A robot vacuum cleaner collects 100 g of dust, at least 0.15 litres, in a bin that lifts straight up out of its well; 100,000 a year. From the robot's centre on the floor (x rearward, z up), the well is a half-moon of radius 66.3 mm about x -40, from stops at x -100.2 to a wall at -52.4, and narrows downward by 0.6° a side. Its floor is at z 10; a caster housing 33.5 mm across rises to z 23 at x -105. Dusty air enters from below through 11 x 60 mm at x -70, sealed by foam. It leaves through a filter frame that snaps into a 68 x 26 mm window in the rear wall at z 39. Foam behind the frame seals it and presses the bin against the stops. A silicone flap covers the inlet at z 22, with 3 mm holes at x -60.3, y ±18. Over its root, 0.5 mm thick, goes an ABS strip 1.4 mm thick, which is welded on the bin's pegs. The snap-on cover rests at z 63 and catches under z 57: at the rear middle, and in front at y ±15.6.

Dust must not fall back through the inlet, so the air comes up a chimney that ends at z 22, 10.6 mm above the bin's floor, under the flap. Two 3.1 mm pegs stretch the flap's holes and place it beside the opening. They are 2 mm high, to pass through flap and strip; the strip, welded on them, holds the flap down.

The outline follows the well with about 0.4 mm of play and the same 0.6° taper. Only at the stops, which hold the bin against the foam behind its filter, is the play 0.05 mm. The bin therefore comes free of the walls as soon as it is lifted, and draws from its mould; the foam rubs on the filter frame for the first 30 mm. A round notch clears the caster housing. About 0.2 litres remain inside.

It is moulded in ABS with 1.4 mm walls; 100 g asks no more. The whole top is open for emptying and for the mould's core. Inner corners at the floor have a 0.8 mm radius, so dust doesn't lodge there; only the feet of the pegs' posts and ribs are sharp.

The filter's window and the three lugs for the cover lie across the draw, so one slide at the rear and one in front form them. The lugs stand out only 0.7 mm, with flat undersides for the catches and slopes above.

CAD program (build123d, mm):

```python
"""Bin."""

import math
from build123d import *

WALL = 2
RIB_DRAFT = 0.6
COVE = 0.8
SIDES = (-1, 1)  # left, right
CIRCLE_X = -40
FLOOR_TOP = 10
CASTER_X = -105
CASTER_WELL = 15
CASTER_ROOF = 21
MOUTH_X = -70
THROAT = (11, 60)
BIN_R = 65.9
BIN_ENDS = (-100.2, -52.8)
BIN_TOP = 63
BIN_T = 1.4
CHIMNEY_Z = 22
PEG_X = -60.3
PEG_Y = 18
PEG_D = 3.1
CATCH_Z = 57
CATCH_OUT = 0.7
CATCHES = [(BIN_ENDS[1], 0, 0, 10), (BIN_ENDS[0], -15.6, 180, 3), (BIN_ENDS[0], 15.6, 180, 3)]  # place, way out and width: the latch and two hooks
FILTER_WINDOW = (68, 26, 3.5)
AIR_Z = 39
CUT, KEEP = Mode.SUBTRACT, Mode.INTERSECT


def slope(angle):
    return math.tan(math.radians(angle))


BIN_BACK = Pos(BIN_ENDS[1] - (BIN_TOP - AIR_Z) * slope(RIB_DRAFT), 0, AIR_Z) * Rot(0, 90 + RIB_DRAFT, 0) * Rot(0, 0, 90)


def taper(sketch, z0, z1, draft=RIB_DRAFT, mode=Mode.ADD):
    """The sketch, drawn at z0 and extruded to z1, shrinking by the draft."""
    solids = [Solid.extrude_taper(f if f.normal_at().Z > 0 else -f, (0, 0, abs(z1 - z0)), draft) for f in sketch.faces()]
    add([(s if s.center().Z * (z1 - z0) > 0 else s.mirror(Plane.XY)).translate((0, 0, z0)) for s in solids], mode=mode)


def rib(x0, x1, y0, y1, root, tip, draft=RIB_DRAFT, mode=Mode.ADD):
    """A drafted block from its root to its tip, where it has the given sizes."""
    grow = 2 * abs(tip - root) * slope(draft)
    taper(Face.make_rect(abs(x1 - x0) + grow, abs(y1 - y0) + grow).translate(((x0 + x1) / 2, (y0 + y1) / 2, 0)), root, tip, draft, mode)


def post(d, root, tip, draft=RIB_DRAFT, mode=Mode.ADD):
    """A round post or cored hole from its root to its tip, where it is d across."""
    plane = Plane((0, 0, root), x_dir=(1, 0, 0), z_dir=(0, 0, tip - root))
    high = abs(tip - root)
    add(Solid.make_cone(d / 2 + high * slope(draft), d / 2, high, plane) if draft else Solid.make_cylinder(d / 2, high, plane), mode=mode)


def edges_at(part, z, tolerance=0.01):
    """The edges that lie at height z."""
    return ShapeList(edge for edge in part.edges() if all(abs((edge @ f).Z - z) < tolerance for f in (0, 0.5, 1)))


def rounded(length, width, radius, at=(0, 0)):
    with BuildSketch() as outline:
        with Locations(at):
            RectangleRounded(length, width, radius)
    return outline.sketch


def hook_place(x, y, angle):
    """The frame of a hook or catch, at the edge that it grips; its x points outward."""
    return Pos(x, y) * Rot(0, 0, angle)


def half_moon(r, front, back, corner):
    """The outline of the bin and its well."""
    with BuildSketch() as outline:
        with Locations((CIRCLE_X, 0)):
            Circle(r)
        with Locations(((front + back) / 2, 0)):
            Rectangle(back - front, 3 * r, mode=KEEP)
        fillet(outline.vertices().group_by(Axis.X)[-1], corner)
    return outline.sketch


def bin_outline(inset=0):
    return half_moon(BIN_R - inset, BIN_ENDS[0] + inset, BIN_ENDS[1] - inset, 4.5 - inset)


floor, notch = FLOOR_TOP + BIN_T, (2 * CASTER_WELL + 4.4, CASTER_ROOF + WALL + 0.4)
with BuildPart() as room:
    taper(bin_outline(BIN_T), BIN_TOP, floor)
    with Locations((CASTER_X, 0)):
        post(notch[0] + 2 * BIN_T, FLOOR_TOP, notch[1] + BIN_T, mode=CUT)
    taper(rounded(THROAT[0] + 3, THROAT[1] + 3, 3.5, (MOUTH_X, 0)), floor, CHIMNEY_Z, mode=CUT)  # chimney that keeps the dust in
    fillet(edges_at(room, floor) + edges_at(room, notch[1] + BIN_T).filter_by(GeomType.LINE), COVE)
with BuildPart() as dust_bin:
    taper(bin_outline(), BIN_TOP, FLOOR_TOP)
    with Locations((CASTER_X, 0)):
        post(notch[0], FLOOR_TOP - 1, notch[1], mode=CUT)
    fillet(edges_at(dust_bin, notch[1]).filter_by(GeomType.CIRCLE), COVE)
    fillet(edges_at(dust_bin, FLOOR_TOP), COVE + BIN_T)
    add(room.part, mode=CUT)
    taper(rounded(THROAT[0] + 0.3, THROAT[1] + 0.3, 2.2, (MOUTH_X, 0)), FLOOR_TOP, CHIMNEY_Z, mode=CUT)
    for s in SIDES:
        rib(MOUTH_X + THROAT[0] / 2 + 0.8, PEG_X + 3.5, s * PEG_Y - 0.5, s * PEG_Y + 0.5, floor, CHIMNEY_Z)
        with Locations((PEG_X, s * PEG_Y)):
            post(3.8, floor, CHIMNEY_Z)
            post(PEG_D, CHIMNEY_Z, CHIMNEY_Z + 2, 0)
    with Locations(BIN_BACK):
        add(Solid.extrude(rounded(*FILTER_WINDOW).face(), (0, 0, -BIN_T - 0.5)), mode=CUT)
    for *place, width in CATCHES:
        with BuildSketch(Plane(hook_place(*place) * Rot(90, 0, 0))):
            Polygon((-0.5, CATCH_Z), (CATCH_OUT, CATCH_Z), (CATCH_OUT, CATCH_Z + 0.5), (-0.5, CATCH_Z + 3.5), align=None)
        extrude(amount=width / 2 - 0.2, both=True)

result = dust_bin.part
```
